Parts dropped onto an assembly station are centred by a middle pin and kept from turning by two small side pins, which are the subject here. Zero is the top of the steel post. Each pin is pressed into a hole drilled and then reamed to 3 mm, 7 mm deep, 7 mm from the centre. The part comes to rest at +2 mm and has a 3.2 mm hole for it. The middle pin reaches +6 mm, and must enter its hole first. Only light handling forces act, dry and indoors. With four to a machine, 200 are used a year.

The pin can keep one diameter from end to end: 3.02 mm presses into the 3 mm hole with 0.02 mm of interference, and still enters the part's 3.2 mm hole with 0.18 mm to spare. That makes it a one-pass job on a lathe from 304 bar, with no shoulder to form.

It goes 6 mm deep, so it clears the hole's floor. Above the post it stands 5 mm high, 1 mm lower than the middle pin, which therefore finds its hole first. The upper 2 mm taper to a 1 mm tip. That point leads the part round into line as it drops. Below it, the last 1 mm above the part's resting face is cylindrical and sets the angle. A 0.4 mm chamfer at the foot starts the press fit.

The model, in CadQuery:

```python
"""Guide pin."""

import cadquery as cq

PRESS = 0.02  # interference of pins and bushes
NEST_PIN_DEPTH = 6
NEST_PIN_H = 6
GUIDE_PIN_D = 3

r = (GUIDE_PIN_D + PRESS) / 2
c = 0.4

GUIDE_PIN_OUTLINE = [
    (0, -NEST_PIN_DEPTH),
    (r - c, -NEST_PIN_DEPTH),
    (r, -NEST_PIN_DEPTH + c),
    (r, NEST_PIN_H / 2),
    (0.5, NEST_PIN_H - 1),
    (0, NEST_PIN_H - 1),
]

result = (
    cq.Workplane("XZ")
    .polyline(GUIDE_PIN_OUTLINE)
    .close()
    .revolve(360, (0, 0, 0), (0, 1, 0))
)
```
